Design the upper end block of a vertical screw drive. It holds the screw's thrust bearings, ties two guide rods together and carries the motor's supports.

Datum: the screw's axis (x, y) and the block's underside.
- Bearings: two, 12 x 28 x 8 mm, back to back, fitted from above. Thrust up to 4 kN either way at stall. A ring plate with four M4 screws on a 42 mm circle holds them down.
- Guide rods: 15.875 mm, at y = ±42, coming from below, tapped M8 in their ends.
- Motor supports: four 12.7 mm pillars on top at (±25, ±46). Their M6 screws reach 15 mm into the block.
- Switch bracket: against a face at x = −36, with M6 screws at y = ±22, about 13 mm above the underside.
- Room: 40 mm toward +x, 85 mm each way along y.
- Dry, inside a housing. 25 a year.

Everything here is a hole at a set place, so the block is a piece of 25.4 mm S235 plate, 72 x 120 mm, plasma-cut and then bored and drilled on the mill. It is zinc plated.

The thickness comes from the stack. The bearing seat is 28 mm wide and 15.4 ± 0.05 deep, less than the pair measures. Below it a 23 mm hole leaves a shoulder 10 mm thick for downward thrust; the ring plate takes the upward thrust. Bearing rings may be 0.12 mm under their 8 mm, and those of matched pairs 0.25 mm. In a seat 16 mm deep the ring plate would land on the block, and the pair, and the screw with it, could shift by 0.24 to 0.5 mm each time the thrust reverses. Here the pair stands 0.05 to 0.65 mm out of the block, so the plate clamps it and stays clear of the block. The plate's M4 screws are tightened crosswise to 1.2 N m, which gives about 6 kN together, against 4 kN of thrust. The screw sits 0.6 mm higher than in a 16 mm seat, and the 2 mm gap between it and the motor's shaft takes that up.

Each rod enters a 15.9 mm pocket, 5 mm deep, which sets its position. An M8 screw comes from above in a counterbore 8.6 mm deep, so 11.8 mm of steel stays between head and rod.

With 4 kN at the middle and the rods 84 mm apart, the moment is 84 N m. Beside the bearing seat, 44 mm of width gives 4,730 mm³, so the stress is 18 MPa. The block is stiff enough to keep screw and rods parallel.

The model, in OpenSCAD:

```openscad
// Bearing block.

$fn = 96;
eps = 0.01;

BLOCK_T = 25.4;
PITCH = [[4, 0.7], [6, 1]];
LEAD_IN = 0.5;
DRIVE_W = 72;
BLOCK_L = 120;
CORNER_R = 5;
ROD_Y = 42;
ROD_SEAT = 5;
PILLAR_AT = [25, 46];
RETAINER_PCD = 42;
BRACKET_SCREW_Y = 22;

ROD_SINK = 8.6;
ROD_POCKET = 15.9;
BEARING_SEAT = 15.4;  // within 0.05; the thinnest matched pair measures 15.5, so the ring plate always clamps it

// Blind holes open at z = 0 and go down.
module flat(d, depth) {
    translate([0, 0, -depth])
        cylinder(d = d, h = depth + eps);
}

// Seats have a lead-in.
module seat(d, depth) {
    r = d / 2;
    rotate_extrude()
        polygon([
            [0, eps], [r + LEAD_IN + eps, eps], [r, -LEAD_IN],
            [r, -depth], [0, -depth]
        ]);
}

// A blind thread has three pitches of core hole under it.
module tap(d, depth) {
    r = d / 2;
    pitch = lookup(d, PITCH);
    core = (d - pitch) / 2;
    bottom = depth + 3 * pitch;
    rotate_extrude()
        polygon([
            [0, eps], [r, eps], [r, -depth], [core, -depth],
            [core, -bottom], [0, -bottom - core / tan(59)]
        ]);
}

module through(d) {
    translate([0, 0, -eps])
        cylinder(d = d, h = BLOCK_T + 2 * eps);
}

module four(x, y) {
    for (sx = [-1, 1], sy = [-1, 1])
        translate([sx * x, sy * y, 0])
            children();
}

module rods() {
    for (s = [-1, 1])
        translate([0, s * ROD_Y, 0])
            children();
}

module block_above() {
    rods() through(9);
    through(23);
    four(PILLAR_AT[0], PILLAR_AT[1]) through(6);

    translate([0, 0, BLOCK_T]) {
        four(RETAINER_PCD / 2 / sqrt(2), RETAINER_PCD / 2 / sqrt(2)) tap(4, 9);
        seat(28, BEARING_SEAT);
        rods() flat(14, ROD_SINK);
    }
}

module block_under() {
    rods() mirror([0, 0, 1]) seat(ROD_POCKET, ROD_SEAT);
}

module bracket_threads() {
    for (s = [-1, 1])
        translate([-DRIVE_W / 2, s * BRACKET_SCREW_Y, BLOCK_T / 2])
            rotate([0, -90, 0])
                tap(6, 11);
}

difference() {
    linear_extrude(BLOCK_T)
        offset(r = CORNER_R)
            square([DRIVE_W - 2 * CORNER_R, BLOCK_L - 2 * CORNER_R], center = true);
    block_above();
    block_under();
    bracket_threads();
}
```
